- Carries and connects three lever switches along the left front edge of a round robot that bumps into walls.
- Datum: the robot's centre in plan; angles from straight ahead towards the left; sizes in mm.
- Switches: backs at radius 72, at 15°, 34° and 53°, square to the radius. Each has two mounting holes, 9.5 apart, 2.6 outside its back, and two 0.6 pins, 16 apart, 2 inside its back.
- The base's flat top carries the board. Pockets in it, 2.6 wide and 1.2 deep, lie under the switch pins and the lead's wires; the solder joints are clipped to 1 to fit them. Two 2.1 pegs rise through the middle switch's holes.
- M2 screws pass up through the 15° switch's hole nearer the middle and the 53° switch's outer hole, and clamp the stack.
- A four-core lead, wires 2 apart, is soldered in between the pins of the 15° switch.
- The base ends at radius 81.5. A moving arm occupies 6.5 to each side of straight ahead. It carries the front caster's socket, 17.8 in radius about a point 52 ahead, which reaches under the board's inner corner; there its top is sunk 1 below the base's, and rises about 0.5.
- Knocks go into the pegs and screws.
- One a year.

Three switches on a curve call for a curved board. This one is a sector of a ring in FR4, from radius 67 to 79 mm, so it stays 2.5 mm inside the base's edge and out of the wall's way.

It runs from 6.5° to 61°. The first end leaves more than 1 mm beside the moving arm, and the last lies just beyond the outermost switch pin. The inner corner of the first end reaches over the caster's socket, but that is sunk 1 mm there and rises only about 0.5 mm, so it stays clear.

The pegs and screws take the knocks, so the board only has to locate and connect, and 1 mm of thickness is enough under the clamped switches. Only the four holes that a peg or screw uses go through it, at 2.2 mm. The switch pins get 1 mm holes. Four 0.8 mm holes, 2 mm apart, take the lead's wires in line with the first switch's pins, where the board is otherwise free.

The model, in build123d:

```python
"""Left bumper board."""

import math
from build123d import *

SIDES = (1, -1)  # left, right
CUT = Mode.SUBTRACT


def polar(radius, degrees):
    return radius * math.cos(math.radians(degrees)), radius * math.sin(math.radians(degrees))


def ahead(radius, degrees):
    """A place on the floor plan, by its angle from straight ahead towards the left."""
    return polar(radius, degrees - 90)


PIN_HOLE = 1
PCB_HOLE_D = 2.2
SWITCH_R, SWITCH_ANGLES = 72, (15, 34, 53)
SWITCH_HOLE = (4.75, -2.6)
SWITCH_PIN = (8, 2)
BUMPER_T, BUMPER_R, BUMPER_ANGLES = 1, (67, 79), (6.5, 61)
BUMPER_WIRES, BUMPER_WIRE_D = (-3, -1, 1, 3), 0.8


def both(x, y):
    return [(side * x, y) for side in SIDES]


def on_switch(angle, x, y):
    """A point of the left switch at that angle, on the floor plan."""
    return tuple(a + b + c for a, b, c in zip(ahead(SWITCH_R, angle), polar(x, angle), polar(y, angle + 90)))


BUMPER_POSTS = [on_switch(SWITCH_ANGLES[0], -SWITCH_HOLE[0], SWITCH_HOLE[1]), on_switch(SWITCH_ANGLES[2], *SWITCH_HOLE)]
BUMPER_PEGS = [on_switch(SWITCH_ANGLES[1], *hole) for hole in both(*SWITCH_HOLE)]
BUMPER_PINS = [on_switch(angle, side * SWITCH_PIN[0], SWITCH_PIN[1]) for angle in SWITCH_ANGLES for side in SIDES]
BUMPER_LEADS = [on_switch(SWITCH_ANGLES[0], x, SWITCH_PIN[1]) for x in BUMPER_WIRES]
side = 1

with BuildPart() as board:
    with BuildSketch():
        with BuildLine():
            for radius in BUMPER_R:
                CenterArc((0, 0), radius, BUMPER_ANGLES[0] - 90, BUMPER_ANGLES[1] - BUMPER_ANGLES[0])
            for angle in BUMPER_ANGLES:
                Line(*(ahead(radius, angle) for radius in BUMPER_R))
        make_face()
        for places, d in ((BUMPER_POSTS + BUMPER_PEGS, PCB_HOLE_D), (BUMPER_PINS, PIN_HOLE), (BUMPER_LEADS, BUMPER_WIRE_D)):
            with Locations(places):
                Circle(d / 2, mode=CUT)
    extrude(amount=BUMPER_T, dir=(0, 0, 1))
    if side < 0:
        mirror(about=Plane.YZ, mode=Mode.REPLACE)

result = board.part
```
